- Main ring of an underwater port adapter: joins camera housing to port, 55 mm between seating faces. Datum: rear face z = 0, lens axis.
- Rear: 100 mm bore, O-ring 94 x 3; six lugs 99 mm across, 28° wide, 2.3 thick, held at z = −9; 4 mm key at 90°.
- Front: port seals in 120 mm H7. Its eight 20° lugs, 119 mm across, have upper faces at z = 45.4 and turn 20°.
- At 195°, z = 30.5: stem with M14 x 1 thread and 14.9 x 5 pilot, seated 77 mm out; a 19 mm pinion works inside.
- At 0°, z = 34: 7.9 mm lock spindle, 44 x 22 cover with three M2.5 screws, and a 6.1 mm wide block sliding 4 mm along z under a plate at z = 39, which two M2.5 screws hold, 54 mm out at ±17°. Beside the spindle, at y = −15, a button's 7.2 mm flange sinks 1.3 mm into the cover's seat.
- 15 bar outside, 17 kN port thrust, factor 1.5 on yield; salt water.
- Passage for a lens with an 89 mm gear; as light as strength allows.
- 600 a year.

Pressure, salt and weight point to 6061-T6, anodised. At this volume I turn it from thick tube at both ends, leaving a band from which boss and pad are milled.

The neck is 114 mm across with a 3.5 mm wall. The ring is 135 mm, recessed to 3 mm, or 2.65 at the grip grooves: 1.5 × 67.5 / 2.65 = 38 MPa. Thrust bends the 4 mm shoulder between them; I estimate 130 MPa there, to be tested. The recess stops short of the lock, which needs the metal, and has a flat behind the boss that leaves 16.8 mm for the stem's pilot and thread.

The spigot is 99.9 mm with a 90 mm bore. Its groove leaves the 3 mm cord 2.35 mm, about 21% squeeze. Lead-ins of 13° on the rear lugs draw a short-seated adapter home.

The front lugs are 2.5 mm thick, with round-ended gaps an end mill can cut. The lock's screw holes are blind, so they cannot leak.

The model, in FreeCAD:

```python
"""Body."""

import FreeCAD as App
import Part
from FreeCAD import Vector
from math import cos, hypot, pi, radians, sin, sqrt, tan

length = 55
ring_r, neck_r, shoulder_z, shoulder_round = 67.5, 57, 17.5, 3
blend = 2                                                                              # at the root of boss and pad
boss_d, boss_z, boss_reach, boss_angle = 20, 30.5, 77, 195
pad_l, pad_h, pad_corner, pad_z = 44, 22, 4, 34
pad_x = ring_r + blend + 0.1
grip_ball, grip_depth, grip_z, grips, grip_step = 3, 0.35, (30, 48), 11, 3
grip_patches = (45, 135, 225, 315)
mark_ball, mark_depth, mark_r, mark_z, neck_mark_z = 1, 0.3, 1.4, 51.5, 4.5
front, twist = 270, 20                                                                 # place of the round marks; turn of the port
spigot_r, spigot_l, land_l, waist_r, clear_r = 49.95, 11.3, 6.5, 47, 45
rear_lugs, rear_lug_angle, rear_lug_r, rear_lug_t, rear_lug_root = 6, 28, 49.5, 2.3, 1.6
rear_seal_z = -3.2
rear_groove_r = 47.65
rear_groove_w = 4
ramp_angle, ramp_r, key_w = 13, 5, 4                                                   # lead-ins of the lugs; notch for the housing's key
ramp_x = waist_r + 0.1 + ramp_r
port_r = 60
lug_r = 57
lug_z = 45.5
lug_t = 2.5
lugs = 8
gap_r, gap_w, gap_angle = 56.6, 6.4, 17.6                                              # between the lugs, and the block's slot
bore_r, ledge_z, slot_z = 51.5, 39, 24.5
recess_r, recess_z, recess_end_r, recess_from = 64.5, 21.5, 22, 44
relief_r, relief_z = 53.5, (2.5, 22.5)
stem_thread = 14
wall_l = 16.8
gland_d = 15
gland_l = 5.5
gland_flare = 0.6
lock_thread, lock_screws = (2.5, 0.45, 6.5), [(17, 0), (-9.6, 6.7), (-9.6, -6.7)]      # M2.5
journal_bore = 8
journal_flare = 0.4
washer_t = 0.5
disc_t = 1.5
disc_play = 0.2
button_x = -15
button_travel = 2.2
button_flange_d = 7.2
button_flange_t = 1.3
nose_l = 5.4
keeper_angle = 17
keeper_screw_r = 54
recess_top = washer_t + disc_t + disc_play
button_z = recess_top - button_flange_t
pocket_depth = button_travel - button_z
pocket_d = button_flange_d + 0.5
rear_outline = [(rear_lug_r, -spigot_l, -0.4), (rear_lug_r, rear_lug_t - spigot_l), (waist_r, rear_lug_t - spigot_l),
                (waist_r, -land_l), (spigot_r, -land_l, -0.4),
                (spigot_r, rear_seal_z - rear_groove_w / 2), (rear_groove_r, rear_seal_z - rear_groove_w / 2),
                (rear_groove_r, rear_seal_z + rear_groove_w / 2), (spigot_r, rear_seal_z + rear_groove_w / 2), (spigot_r, 0)]
neck_outline = [(neck_r, 0, 0.5), (neck_r, shoulder_z, shoulder_round)]
rim_corner = (ring_r, length, 1)
mouth_outline = [(port_r + 0.6, length), (port_r, length - 1.5), (port_r, lug_z + lug_t), (lug_r, lug_z + lug_t, -0.4)]

X, Y, Z = Vector(1, 0, 0), Vector(0, 1, 0), Vector(0, 0, 1)


def polar(radius, angle):
    return radius * cos(radians(angle)), radius * sin(radians(angle))


def plane(origin, x, normal):
    """The placement with its x and z axes along x and the normal."""
    return App.Placement(origin, App.Rotation(x, normal.cross(x), normal, "ZXY"))


BOSS = plane(Vector(*polar(boss_reach, boss_angle), boss_z), Z, Vector(*polar(1, boss_angle), 0))
PAD = plane(Vector(pad_x, 0, pad_z), Y, X)


def flared(d, flare, z=0):
    """The 30 degree lead-in of a bore that takes an O-ring."""
    return (d / 2 + flare, z), (d / 2, z - flare / tan(radians(30)))


keeper_screws = [polar(keeper_screw_r, side * keeper_angle) for side in (-1, 1)]


def placed(shape, placement):
    """A copy of the shape, moved by the placement."""
    shape = shape.copy()
    shape.Placement = placement.multiply(shape.Placement)
    return shape


def runs_along(edge, axis):
    return abs(edge.tangentAt(edge.FirstParameter).dot(axis)) > 0.99


def bounded(*pieces):
    """A face within lines of two points and arcs of three."""
    edges = [Part.Arc(*piece).toShape() if len(piece) == 3 else Part.makeLine(*piece) for piece in pieces]
    return Part.Face(Part.Wire(edges))


def outline(*corners):
    """A face through the corners; a third number rounds a square corner, or bevels it if negative."""
    points = [Vector(corner[0], 0, corner[1]) for corner in corners]
    turns = []
    for i, (x, z, *size) in enumerate(corners):
        point = points[i]
        if not size:
            turns.append([point])
            continue
        back = (points[i - 1] - point).normalize() * abs(size[0])
        ahead = (points[(i + 1) % len(points)] - point).normalize() * abs(size[0])
        if size[0] > 0:
            turns.append([point + back, point + (back + ahead) * (1 - sqrt(0.5)), point + ahead])
        else:
            turns.append([point + back, point + ahead])
    pieces = []
    for turn, following in zip(turns, turns[1:] + turns[:1]):
        if len(turn) > 1:
            pieces.append(turn)
        pieces.append([turn[-1], following[0]])
    return bounded(*pieces)


def turned(*corners):
    """A round piece about z, from its half section."""
    return outline(*corners).revolve(Vector(0, 0, 0), Z, 360)


def copies(tool, start, step, count):
    """The tool at each of the angles about z."""
    return [tool.rotated(Vector(0, 0, 0), Z, start + i * step) for i in range(count)]


def arc_slot(radius, angle, width, z, height):
    """A round-ended arc, even about the x axis."""
    inner, outer, half = radius - width / 2, radius + width / 2, angle / 2
    x, y = polar(radius, half)
    dx, dy = polar(width / 2, half + 90)
    inner_from, inner_to = Vector(*polar(inner, -half), z), Vector(*polar(inner, half), z)
    outer_from, outer_to = Vector(*polar(outer, half), z), Vector(*polar(outer, -half), z)
    return bounded(
        (inner_from, Vector(inner, 0, z), inner_to),
        (inner_to, Vector(x + dx, y + dy, z), outer_from),
        (outer_from, Vector(outer, 0, z), outer_to),
        (outer_to, Vector(x + dx, -y - dy, z), inner_from),
    ).extrude(Vector(0, 0, height))


def flute(ball, run):
    """A round-bottomed groove along z, even about the origin."""
    r, end = ball / 2, run / 2
    x, y = polar(r, 45)
    bottom, top = Vector(0, 0, -end - r), Vector(0, 0, end + r)
    low, high = Vector(r, 0, -end), Vector(r, 0, end)
    return bounded(
        (bottom, Vector(x, 0, -end - y), low),
        (low, high),
        (high, Vector(x, 0, end + y), top),
        (top, bottom),
    ).revolve(Vector(0, 0, 0), Z, 360)


def tapped(d, pitch, depth):
    """A blind tapped hole, drilled two pitches deeper."""
    core, end = (d - pitch) / 2, -depth - 2 * pitch
    return turned((0, 0), (d / 2, 0), (d / 2, -depth), (core, -depth), (core, end), (0, end - core * tan(radians(20))))


def wall_recess():
    """The wall is thinned all round, but for a ledge that carries the lock and a flat for the stem's thread."""
    beyond_flat = placed(Part.makeBox(100, 100, wall_l, Vector(-50, -50, -wall_l)), BOSS)
    recess = arc_slot(recess_r - recess_end_r, 360 - 2 * recess_from, 2 * recess_end_r, recess_z, lug_z - recess_z)
    recess = recess.rotated(Vector(0, 0, 0), Z, 180).cut(beyond_flat)
    edges = []
    for face in recess.Faces:
        if isinstance(face.Surface, Part.Plane) and abs(face.normalAt(0, 0).z) < 0.01:
            edges += [edge for edge in face.Edges if runs_along(edge, Z)]
    return recess.makeFillet(recess_end_r, edges)


def rear_gap():
    """The room between two rear lugs, even about the x axis."""
    half, outer = (360 / rear_lugs - rear_lug_angle) / 2, rear_lug_r + 2
    z = -spigot_l
    a, b = Vector(*polar(waist_r, -half), z), Vector(*polar(outer, -half), z)
    c, d = Vector(*polar(outer, half), z), Vector(*polar(waist_r, half), z)
    gap = bounded(
        (a, b), (b, Vector(outer, 0, z), c), (c, d), (d, Vector(waist_r, 0, z), a)
    ).extrude(Vector(0, 0, rear_lug_t))
    roots = [edge for edge in gap.Edges
             if runs_along(edge, Z) and hypot(edge.CenterOfMass.x, edge.CenterOfMass.y) < rear_lug_r]
    return gap.makeFillet(rear_lug_root, roots)


def lug_ramp():
    """The lead-in on a rear lug's holding face, which draws a short-seated adapter home."""
    slant = plane(Vector(ramp_x, 0, rear_lug_t - spigot_l), X, Vector(0, *polar(1, ramp_angle)))
    z = -1.4 * ramp_r
    sides = Part.makePolygon([
        Vector(-ramp_r, 0, z),
        Vector(-ramp_r, -rear_lug_t / 2, z),
        Vector(ramp_r, -rear_lug_t / 2, z),
        Vector(ramp_r, 0, z),
    ])
    ellipse = Part.Ellipse(Vector(0, 0, z), ramp_r, ramp_r * sin(radians(ramp_angle)))
    section = Part.Face(Part.Wire(sides.Edges + [Part.ArcOfEllipse(ellipse, 0, pi).toShape()]))
    return placed(section.extrude(Vector(0, 0, 2.3 * ramp_r)), slant)


def at_pad_root(edge):
    """Whether the pad meets the ring at this edge."""
    middle = edge.CenterOfMass
    return (middle.x > neck_r and abs(middle.z - pad_z) < pad_h / 2 + 0.1
            and all(abs(hypot(p.X, p.Y) - ring_r) < 0.01 for p in edge.Vertexes))


body = turned((0, -spigot_l), *rear_outline, *neck_outline, (ring_r, shoulder_z, shoulder_round), rim_corner, (0, length))
boss = placed(Part.makeCylinder(boss_d / 2, boss_reach - neck_r, Vector(0, 0, neck_r - boss_reach)), BOSS)
body = body.fuse(boss)
body = body.makeFillet(blend, [edge for edge in body.Edges if not isinstance(edge.Curve, (Part.Line, Part.Circle))])
pad = Part.makeBox(pad_x - neck_r, pad_l, pad_h, Vector(neck_r, -pad_l / 2, pad_z - pad_h / 2))
pad = pad.makeFillet(pad_corner, [edge for edge in pad.Edges if runs_along(edge, X)])
body = body.fuse(pad)
body = body.makeFillet(blend, [edge for edge in body.Edges if at_pad_root(edge)])

# bore, with the port's seal face and lug ring
body = body.cut(turned((0, length), *mouth_outline, (lug_r, lug_z), (port_r, lug_z), (port_r, ledge_z), (bore_r, ledge_z),
                       (bore_r, relief_z[1]), (relief_r, relief_z[1]), (relief_r, relief_z[0]), (clear_r, relief_z[0], -0.4),
                       (clear_r, -spigot_l), (0, -spigot_l)))
body = body.cut(wall_recess())

# bayonets
body = body.cut(copies(arc_slot(gap_r, gap_angle, gap_w, lug_z, lug_t), 0, 360 / lugs, lugs))
body = body.cut(copies(rear_gap(), 180 / rear_lugs, 360 / rear_lugs, rear_lugs))
for side, ramp in ((-1, lug_ramp()), (1, lug_ramp().rotated(Vector(ramp_x, 0, 0), Z, 180))):
    body = body.cut(copies(ramp, side * rear_lug_angle / 2, 360 / rear_lugs, rear_lugs))
body = body.cut(Part.makeBox(key_w, 2 * key_w, rear_lug_t, Vector(-key_w / 2, waist_r - key_w, -spigot_l)))

# slot, bores and tapped holes of the port lock
body = body.cut(arc_slot(gap_r, gap_angle, gap_w, slot_z, ledge_z - slot_z))
body = body.cut([tapped(*lock_thread).translated(Vector(x, y, ledge_z)) for x, y in keeper_screws])
journal = turned((0, 0), *flared(journal_bore, journal_flare), (journal_bore / 2, gap_r - pad_x), (0, gap_r - pad_x))
body = body.cut(placed(journal, PAD))
# room for the button's flange, whose nose reaches the spindle's disc
pocket_r, nose_x = pocket_d / 2, button_x + nose_l
pocket = bounded(
    (Vector(button_x, -pocket_r, 0), Vector(nose_x, -pocket_r, 0)),
    (Vector(nose_x, -pocket_r, 0), Vector(nose_x + pocket_r, 0, 0), Vector(nose_x, pocket_r, 0)),
    (Vector(nose_x, pocket_r, 0), Vector(button_x, pocket_r, 0)),
    (Vector(button_x, pocket_r, 0), Vector(button_x - pocket_r, 0, 0), Vector(button_x, -pocket_r, 0)),
).extrude(Vector(0, 0, -pocket_depth))
body = body.cut(placed(pocket, PAD))
body = body.cut([placed(tapped(*lock_thread).translated(Vector(x, y, 0)), PAD) for x, y in lock_screws])

# M14 x 1 and seal seat for the stem
stem = turned((0, 0), *flared(gland_d, gland_flare), (gland_d / 2, -gland_l), (stem_thread / 2, -gland_l),
              (stem_thread / 2, -wall_l - 2), (0, -wall_l - 2))
body = body.cut(placed(stem, BOSS))

# grips and index marks
grip = flute(grip_ball, grip_z[1] - grip_z[0])
grip = grip.translated(Vector(ring_r + grip_ball / 2 - grip_depth, 0, sum(grip_z) / 2))
for patch in grip_patches:
    body = body.cut(copies(grip, patch - grip_step * (grips - 1) / 2, grip_step, grips))
proud = mark_ball / 2 - mark_depth
for y, z in ((-ring_r - proud, mark_z), (-neck_r - proud, neck_mark_z)):
    body = body.cut(Part.makeTorus(mark_r, mark_ball / 2, Vector(0, y, z), Y))
body = body.cut(flute(mark_ball, 2 * mark_r).translated(Vector(*polar(ring_r + proud, front + twist), mark_z)))

result = body.removeSplitter()
Part.show(result)
```
